Front door of a signal lamp; it carries lens, reflector and hood, and opens by hand for a bulb change.

Datum: middle of the chamber's front flange, z towards traffic.
- Chamber: 251 mm square opening; sealing edge 2.2 mm wide on a 254 mm square, at z 9.1. The next door is 292 mm above.
- Foam gasket on the door's back: 240 to 264 mm square, 8 mm thick, pushing back with about 90 N.
- Hinge rod: 4 mm, at x 136.5, z 10.8, held above and below the door by two ears on the chamber, 286.3 mm apart inside.
- Two catches: x -145 to -148.8, y ±92, 4 mm wide, z -16 to -6.
- Lens: 214 mm, 6 mm deep, with a 10 mm key at the bottom. A 4 mm foam ring in front of it is pressed to 2.7 mm; a 1 mm reflector flange lies behind.
- Four lens clips on radius 113 mm.
- Hood: 229 mm foot, screws on radius 106.5 mm at 90, 210, 270 and 330°.

Visible lens: 200 mm or more. Sun, frost, rain. 4,500 a year.

Snap closing, knocks and 4,500 a year point to one polycarbonate injection moulding.

The plate is 282.5 x 284.5 x 3 mm with its back at z 13.5, so the chamber's edge runs 3.6 mm into the 8 mm foam. Some of that is lost as door and hinge give. A rib 28 mm deep and 2 mm thick, just inside the gasket, keeps the plate from bowing between hinge and closers. It is 238 mm square and enters the 251 mm opening freely.

Two tongues at the left, 2 mm thick and 20 mm wide, have windows that snap over the catches, 2.5 mm deep. About 30 mm from root to catch keeps the strain at 1.5 x 2 x 2.5 / 30² = 0.8 %, which polycarbonate stands again and again.

The opening is 201 mm. Behind it a 215.6 mm seat takes the lens, with a gap for its key and four bosses for the clips. In front, a collar surrounds the hood's foot, with four screw bosses inside it.

The model, in FreeCAD:

```python
"""Door."""

import math

import FreeCAD as App
import Part
from FreeCAD import Vector

SIDES = (-1, 1)
PITCH = 292
WIDTH = 290
RIM_BACK = -16
DRAFT = 0.6
ROD_X = 136.5
ROD_Z = 10.8
ROD_HOLE = 4.3
CLOSER_Y, CLOSER_W, CLOSER_T, CLOSER_END = 92, 20, 2, RIM_BACK - 9
CATCH_W = 4
CATCH_L = 10
CLOSER_GAP = 1
CLOSER_X, WINDOW_Z, WINDOW_W, WINDOW_H = -WIDTH / 2 - CLOSER_GAP - CLOSER_T / 2, RIM_BACK - 0.1, CATCH_W + 4, CATCH_L
ROOT_R = 0.8  # at the foot of moulded walls and bosses
DOOR_W, DOOR_H, DOOR_Z, DOOR_T, SKIRT_Z = WIDTH - 7.5, PITCH - 7.5, 13.5, 3, 6
FACE_Z = DOOR_Z + DOOR_T
OPENING_D, BEZEL_H, COLLAR_D, COLLAR_H, RIB = 201, 9, 244, 11, 2.4
SEAL_IN = 240
SEAL_RADII = (17, 5)
FRAME_W, FRAME_T, FRAME_H, FRAME_R = SEAL_IN - 2, 2, 28, SEAL_RADII[1] - 1
LENS_D = 214
LENS_T = 3
LENS_RIM = 3
LENS_Z = DOOR_Z - 2.7
SEAT_D = LENS_D + 1.6
KEY_W = 10
CLIP_R = 113
CLIP_ANGLES = (45, 135, 225, 315)
HOOD_SCREW_R = 106.5
HOOD_SCREWS = (90, 210, 270, 330)
MIRROR_T = 1
MIRROR_Z = LENS_Z - LENS_T - LENS_RIM
CLIP_Z = MIRROR_Z - MIRROR_T


def roots(shape, z, reach):
    """Selects the edges on the level z that lie within reach of the middle."""
    edges = []
    for edge in shape.Edges:
        box = edge.BoundBox
        level = box.ZMin > z - 0.1 and box.ZMax < z + 0.1
        if level and max(-box.XMin, box.XMax, -box.YMin, box.YMax) < reach:
            edges.append(edge)
    return edges


def lean(height, draft=DRAFT):
    """How far a drafted wall leans over its height."""
    return height * math.tan(math.radians(draft))


def rounded(width, height, radius, z):
    """A rectangle with rounded corners."""
    x, y = width / 2 - radius, height / 2 - radius
    arcs = [
        Part.makeCircle(radius, Vector(cx, cy, z), Vector(0, 0, 1), start, start + 90)
        for cx, cy, start in ((x, y, 0), (-x, y, 90), (-x, -y, 180), (x, -y, 270))
    ]
    edges = []
    for previous, arc in zip(arcs[-1:] + arcs[:-1], arcs):
        edges += [Part.makeLine(previous.Vertexes[-1].Point, arc.Vertexes[0].Point), arc]
    return Part.Wire(edges)


def block(width, height, radius, depth, inset):
    """A rounded block hanging from the door plate, smaller by the inset at its foot."""
    top = rounded(width, height, radius, DOOR_Z)
    foot = rounded(width - 2 * inset, height - 2 * inset, radius - inset, DOOR_Z - depth)
    return Part.makeLoft([top, foot], True)


def cone(bottom_r, top_r, height, z, x=0, angle=90):
    """An upright cone on the level z, at the distance x from the middle."""
    # The seam of a boss faces the middle, where the boss runs into its ring
    solid = Part.makeCone(bottom_r, top_r, height, Vector(-x, 0, z))
    return solid.rotated(Vector(0, 0, 0), Vector(0, 0, 1), angle + 180)


door = Part.Face(rounded(DOOR_W, DOOR_H, 3.5, DOOR_Z)).extrude(Vector(0, 0, DOOR_T))
top_face = max(door.Faces, key=lambda face: face.CenterOfMass.z)
door = door.makeFillet(2.5, top_face.Edges)

# Skirt, deeper at the two hinge knuckles
skirt_h = DOOR_Z - SKIRT_Z
skirt = block(DOOR_W, DOOR_H, 3.5, skirt_h, lean(skirt_h)).cut(
    block(DOOR_W - 2 * RIB, DOOR_H - 2 * RIB, 1, skirt_h, -lean(skirt_h))
)

# A rib inside the gasket keeps the door flat between knuckles and closers
frame = block(FRAME_W, FRAME_W, FRAME_R, FRAME_H, lean(FRAME_H)).cut(
    block(FRAME_W - 2 * FRAME_T, FRAME_W - 2 * FRAME_T, FRAME_R - FRAME_T, FRAME_H, -lean(FRAME_H))
)
door = door.fuse(skirt).fuse(frame).removeSplitter()
door = door.makeFillet(ROOT_R, roots(door, DOOR_Z, DOOR_W / 2 - 1))

for s in SIDES:
    knuckle_y = s * (DOOR_H - RIB) / 2
    knuckle = Part.makeBox(
        4, RIB - 0.4, 1.5, Vector(ROD_X - 2, knuckle_y - (RIB - 0.4) / 2, SKIRT_Z - 1.5)
    )
    door = door.fuse(knuckle)
rod = Part.makeCylinder(ROD_HOLE / 2, PITCH, Vector(ROD_X, PITCH / 2, ROD_Z), Vector(0, -1, 0))
door = door.cut(rod)

# Bezel and collar, with the hood's screw bosses between them
collar_lean = lean(COLLAR_H, 1)
collar = cone(COLLAR_D / 2, COLLAR_D / 2 - collar_lean, COLLAR_H, FACE_Z).cut(
    cone(COLLAR_D / 2 - RIB, COLLAR_D / 2 - RIB + collar_lean, COLLAR_H, FACE_Z)
)
door = door.fuse(collar)
door = door.fuse(cone(OPENING_D / 2 + RIB + 0.4, OPENING_D / 2 + RIB + 0.2, BEZEL_H, FACE_Z))
for angle in HOOD_SCREWS:
    door = door.fuse(cone(3.8, 3.6, BEZEL_H, FACE_Z, HOOD_SCREW_R, angle))
door = door.removeSplitter()
door = door.makeFillet(ROOT_R, roots(door, FACE_Z, COLLAR_D / 2 + 1))
for angle in HOOD_SCREWS:
    door = door.cut(cone(1.15, 1.25, BEZEL_H, FACE_Z, HOOD_SCREW_R, angle))
door = door.cut(cone(OPENING_D / 2, OPENING_D / 2 + 0.2, DOOR_T + BEZEL_H, DOOR_Z))

# Seat for lens and reflector, with a gap for the lens key and bosses for the clips
seat_h = DOOR_Z - CLIP_Z
seat_lean = lean(seat_h)
gap = (KEY_W + 0.5) / 2
key_y = -LENS_D / 2 + KEY_W / 2
key = Part.Face(
    Part.makePolygon(
        [
            Vector(-gap, key_y, DOOR_Z),
            Vector(gap, key_y, DOOR_Z),
            Vector(gap + seat_lean, key_y, CLIP_Z),
            Vector(-gap - seat_lean, key_y, CLIP_Z),
            Vector(-gap, key_y, DOOR_Z),
        ]
    )
).extrude(Vector(0, -KEY_W, 0))
seat = (
    cone(SEAT_D / 2 + RIB - seat_lean, SEAT_D / 2 + RIB, seat_h, CLIP_Z)
    .cut(cone(SEAT_D / 2 + seat_lean, SEAT_D / 2, seat_h, CLIP_Z))
    .cut(key)
)
door = door.fuse(seat)
for angle in CLIP_ANGLES:
    door = door.fuse(cone(3.6, 3.8, seat_h, CLIP_Z, CLIP_R, angle))
    door = door.cut(cone(1.5, 1.4, seat_h, CLIP_Z, CLIP_R, angle))
door = door.removeSplitter()

# Two springy closers, whose windows snap over the chamber's catches
closer_lean = lean(DOOR_Z - CLOSER_END)
for s in SIDES:
    corner = Vector(CLOSER_X - CLOSER_T / 2, s * CLOSER_Y - CLOSER_W / 2, DOOR_Z)
    bridge = Part.makeBox(10, CLOSER_W, DOOR_T, corner)
    arm_top = Part.makePlane(CLOSER_T, CLOSER_W, corner)
    arm_end = Part.makePlane(
        CLOSER_T - 2 * closer_lean,
        CLOSER_W - 2 * closer_lean,
        corner + Vector(closer_lean, closer_lean, CLOSER_END - DOOR_Z),
    )
    arm = Part.makeLoft([arm_top.OuterWire, arm_end.OuterWire], True)
    window = Part.makeBox(
        2 * CLOSER_T,
        WINDOW_W,
        WINDOW_H,
        Vector(CLOSER_X - CLOSER_T, s * CLOSER_Y - WINDOW_W / 2, WINDOW_Z),
    )
    door = door.fuse(bridge).fuse(arm).cut(window).removeSplitter()
    root = Vector(CLOSER_X + CLOSER_T / 2, s * CLOSER_Y, DOOR_Z)
    root_edge = min(door.Edges, key=lambda edge: edge.CenterOfMass.distanceToPoint(root))
    door = door.makeFillet(ROOT_R, [root_edge])

result = door
Part.show(result)
```
